On a stage's lead screw, two thin M8x1 nuts, each 4 mm thick and 13 mm across flats, must clamp the inner rings of a bearing pair, and this part passes their force on. Measured along the screw from the bearing's face, the 8 mm journal ends at 1 mm, a 6.6 mm undercut at 3 mm, and the thread at 12 mm. The inner ring is 12.5 mm across, and the standing outer ring begins just outside it. The screw turns at up to 1,500 rpm and thrusts with up to 140 N. We need 300 a year.

The nuts can't reach the bearing, because the thread starts 3 mm away from it. Their corners would also rub on the outer ring. A plain ring solves both.

I make it 4 mm long. The two nuts then fill the thread from 4 to 12 mm, and the first one is clear of the undercut. The outside is 12 mm, within the inner ring's 12.5 mm, so nothing touches the standing ring. The bore is 8.1 mm and slides over the journal.

The section is π/4 x (12² - 8.1²) = 62 mm², so 2 kN, from about 3 Nm on the nut, makes only about 32 MPa. A hard-tightened thin M8 nut can pull some 15 kN, which makes about 240 MPa; drawn free-cutting steel yields near 400 MPa. The ring is strong enough; flat, parallel ends matter more, as a skewed ring would bend the screw. Free-cutting steel is turned from bar, tumbled to take off the burrs and blackened against rust.

The part in CadQuery (millimetres):

```python
"""Bearing spacer."""

import cadquery as cq


def make_ring(bore, outside, height):
    """A plain ring along the screw, from the bearing's face at z = 0."""
    return cq.Workplane("XY").circle(outside / 2).circle(bore / 2).extrude(height)


result = make_ring(8.1, 12, 4)
```
